A quartz window in a CO2 pressure vessel must not stand directly on steel, where one high spot would crack it. This part lies between them and takes the window's whole thrust.

- Port: bore 27 H7, flat floor, with a 15 mm sight hole in the middle. The floor's corner may have a radius of up to 0.4 mm.
- Window: 24 mm across, 12 mm thick, edges chamfered 0.5 mm. Its underside must lie 1.5 mm above the port's floor.
- A soft sealing sleeve fills the ring between window and bore. It stands on this part and must not creep past it.
- The view through the sight hole stays free.
- Pressure on the window: 107 bar at most in service, 180 bar once in a proof test. Design for 207 bar.
- Temperature -10 to 50 °C; traces of alcohol and liquid CO2.
- Two in each machine, 80 a year.

The window pushes with 452 mm² x 10.7 MPa = 4.8 kN in service. It touches the seat between the 15 mm hole and its own chamfer at 23 mm, an area of 239 mm², so the seat sees 20 MPa, and 39 MPa at 207 bar. PTFE would creep away under that. PEEK carries it, yet is soft enough to even out small high spots under the quartz, and it stands alcohol and CO2.

The seat is a plain ring, 1.5 mm thick, turned from rod and parted off. Its bore equals the 15 mm sight hole, which gives the most bearing area without narrowing the view.

The outside is 26.9 mm. That drops into the 27 mm bore by hand and leaves a gap of only 0.05 mm all round, too narrow for the soft sleeve to creep into. The lower outer edge is chamfered 0.6 mm to clear the radius in the port's corner, so the ring lies flat.

CAD program (CadQuery, mm):

```python
"""Window seat."""

import cadquery as cq

WINDOW_PORT = 27
WINDOW_SEAT = 1.5
SIGHT_D = 15
GASKET_EDGE = 0.6
SEAT_PLAY = 0.1  # of the PEEK ring that bears the window, with 20 MPa at 107 bar, and shuts the gasket in

result = (
    cq.Workplane("XY")
    .circle((WINDOW_PORT - SEAT_PLAY) / 2)
    .extrude(WINDOW_SEAT)
    .faces("<Z")
    .edges()
    .chamfer(GASKET_EDGE)
    .faces(">Z")
    .workplane(origin=(0, 0, WINDOW_SEAT))
    .hole(SIGHT_D)
)
```
